Design the cover for a service window in the flank of a painting robot's cast base. It keeps 5 kPa of air in and solvent vapour out, and must stand knocks from trolleys.

All positions count from the window's centre. The window is 200 x 146 mm. Round it runs a flat seat in a recess of 243 x 189 mm, with 6.5 mm corners. The seat has eight tapped M5 holes: at (±110, ±83), (0, ±83) and (±110, 0). A soft rubber gasket, 1.5 mm thick and 20 mm wide, lies between; squeezed, it pushes back with about 6 N per millimetre of its length. The cover must press it evenly between the screws.

The booth is wet with overspray, and the cover is wiped with thinner. Yearly need: 400.

Air pressure gives only 146 N on the whole window, so the gasket sets the thickness. Between screws 110 mm apart, I treat the rim as a strip 20 mm wide, held at both ends. Under 6 N/mm it bows 0.03 mm in 6.35 mm plate. In 3 mm sheet it would bow 0.24 mm, a large share of what a 1.5 mm gasket is squeezed. I take the 6.35 mm plate, which also stands knocks.

The plate is flat S235, 240 x 186 mm. That leaves 1.5 mm all round in the recess, enough for paint and for lifting it out. Its 5 mm corners keep the same gap. Eight plain 5.5 mm holes match the M5 threads with room for scatter.

A laser cuts outline and holes in one go, with no bends and no tools, and the plate is then painted against thinner and rust. Painted all over, and on rubber, it could be cut off from the earthed base; wiping could then charge it until it sparks in the vapour. So the two holes at (±110, 0) are masked on the outer face before painting, 12 mm across: there the heads of unpainted M5 screws, 9.5 mm wide, lie wholly on bare steel and earth the plate. After each fitting, a meter between the bare ring left round each head and the base's earth screw shows that they do; then rings and heads are painted over against rust.

The part in OpenSCAD (millimetres):

```openscad
// Side panel.

$fn = 96;

CLEAR_5 = 5.5;
THICK_SHEET = 6.35;

// A flat cover on a gasket
w = 240;
h = 186;
count = [3, 3];  // screws across and up
rim = 20;

eps = 1;

function holes() =
    let (n = count[0], m = count[1], u = w / 2 - rim / 2, v = h / 2 - rim / 2)
    [for (i = [0 : n - 1], j = [0 : m - 1])
        if (i == 0 || i == n - 1 || j == 0 || j == m - 1)
            [u * (2 * i / (n - 1) - 1), v * (2 * j / (m - 1) - 1)]];

module sheet(w, h, t, r = 5) {
    linear_extrude(t)
        offset(r)
            square([w - 2 * r, h - 2 * r], center = true);
}

module lasered(points, d) {
    for (p = points)
        translate([p[0], p[1], -eps])
            cylinder(d = d, h = THICK_SHEET + 2 * eps);
}

difference() {
    sheet(w, h, THICK_SHEET);
    // Before painting, the holes at (-110, 0) and (110, 0) are masked on the outer face, 12 across: there bare screws earth the plate
    lasered(holes(), CLEAR_5);
}
```
